This is the middle shell of a sealed wheel motor on a greenhouse sprayer; it holds the stator, sheds its heat to still air of up to 45 °C, and fits between two 140 mm end shields 70 mm apart. From its lower face, a 111.95 mm spigot enters 3 mm, the 115 mm stator lies at 15 to 40 mm, and a 115 mm spigot enters the last 3 mm; four M5 through-bolts pass outside the bore on a 65 mm radius at 45° to the cable. The cable enters radially through an M16 × 1.5 gland with an 8 mm thread, 51.5 mm up, and 200 shells are needed a year.

Heat has to leave through the skin, so the shell needs fins along its whole length. An extruded 6063-T6 profile brings them ready-made; milling them from solid would take dozens of cuts for each shell. It is then sawn to 70 mm, faced and bored.

There are 41 fins, 6.5 mm high. Their flanks add about 37,000 mm² to a bare skin of 27,000 mm². The tips reach 136 mm, inside the shields' 140. How warm the motor runs is to be tested.

Four fins are left out where the through-bolts pass; these clear the root by 1 mm. Three more give way to a flat pad, 22 mm wide. It thickens the wall to about 9.5 mm, enough for the gland's thread.

The bore is 112 mm for the first 15 mm and 115.05 mm above. The step sets the stator's height, and the two ends centre the shields.

CAD program (FreeCAD, mm):

```python
"""Motor housing. z runs up from the wheel's axle: the shell's lower face lies at 553, its upper one at 623."""

import math
import FreeCAD as App
import Part
from FreeCAD import Vector


def steps(start, *ends):
    """The lengths of a turned piece, each given by its diameter and its end, as (diameter, from, to)."""
    return [(d, a, b) for (d, b), a in zip(ends, [start, *(end for _, end in ends)])]


EDGE = 0.5  # lead-in chamfer of turned and bored pieces
FINS_Z = 553
FINS_TOP = 623
FIN_ROOT = 123
FIN_TIP = 136
FINS = 48
FIN_W = 3
STATOR_Z = 568
STATOR_D = 115
HOUSING_BORE = steps(FINS_Z, (112, STATOR_Z), (115.05, FINS_TOP))
MOTOR_PAD, MOTOR_GLAND_Z, GLAND_THREAD = (67, 11), 604.5, (16, 1.5, 8)  # a pad among the fins, at -x, takes the cable's gland


def contour(lengths, inside=False):
    """The line (r, z) along a turned outside or bore, with a chamfer on each edge that stands out."""
    way, line = -1 if inside else 1, []
    for k, (d, a, b) in enumerate(lengths):
        before = way * (d - lengths[k - 1][0]) / 2 if k else math.inf
        after = way * (d - lengths[k + 1][0]) / 2 if k + 1 < len(lengths) else math.inf
        first, last = (min(EDGE, rise) if rise > 0.2 else 0 for rise in (before, after))
        line += [(d / 2 - way * first, a), (d / 2, a + first), (d / 2, b - last), (d / 2 - way * last, b)]
    return [p for k, p in enumerate(line) if not k or math.dist(p, line[k - 1]) > 1e-6]


def upright(points):
    """A closed outline of (r, z) in the XZ plane."""
    corners = [Vector(r, 0, z) for r, z in points]
    return Part.Face(Part.makePolygon(corners + corners[:1]))


def flat(points, z):
    """A closed outline of (x, y) at height z."""
    corners = [Vector(x, y, z) for x, y in points]
    return Part.Face(Part.makePolygon(corners + corners[:1]))


def rod(d, start, end):
    """A round bar or hole from one point to another."""
    way = Vector(*end) - Vector(*start)
    return Part.makeCylinder(d / 2, way.Length, Vector(*start), way)


def fin_outline():
    """The extrusion's outside; a fin is left out where each tie screw lies, and three make way for the gland's pad."""
    fin = [(FIN_ROOT / 2, -FIN_W * 0.7), (FIN_TIP / 2, -FIN_W * 0.45), (FIN_TIP / 2, FIN_W * 0.45), (FIN_ROOT / 2, FIN_W * 0.7)]
    reach, half = MOTOR_PAD
    pad = [(FIN_ROOT / 2 - 1, -half), (reach, -half), (reach, half), (FIN_ROOT / 2 - 1, half)]
    points = []
    for k in range(FINS):
        shape = [(FIN_ROOT / 2, 0)] if k % (FINS // 4) == FINS // 8 else {0: pad, 1: []}.get(abs(k - FINS // 2), fin)
        turn = App.Rotation(Vector(0, 0, 1), 360 / FINS * k)
        points += [tuple(turn.multVec(Vector(x, y, 0)))[:2] for x, y in shape]
    return points


MOTOR_GLAND_HOLE = (GLAND_THREAD[0], (-MOTOR_PAD[0], 0, MOTOR_GLAND_Z), (1 - STATOR_D / 2, 0, MOTOR_GLAND_Z))

housing = flat(fin_outline(), FINS_Z).extrude(Vector(0, 0, FINS_TOP - FINS_Z))
bore = upright([(0, FINS_Z), *contour(HOUSING_BORE, True), (0, FINS_TOP)])
housing = housing.cut(bore.revolve(Vector(0, 0, 0), Vector(0, 0, 1), 360))
housing = housing.cut(rod(*MOTOR_GLAND_HOLE))

result = housing
Part.show(result)
```
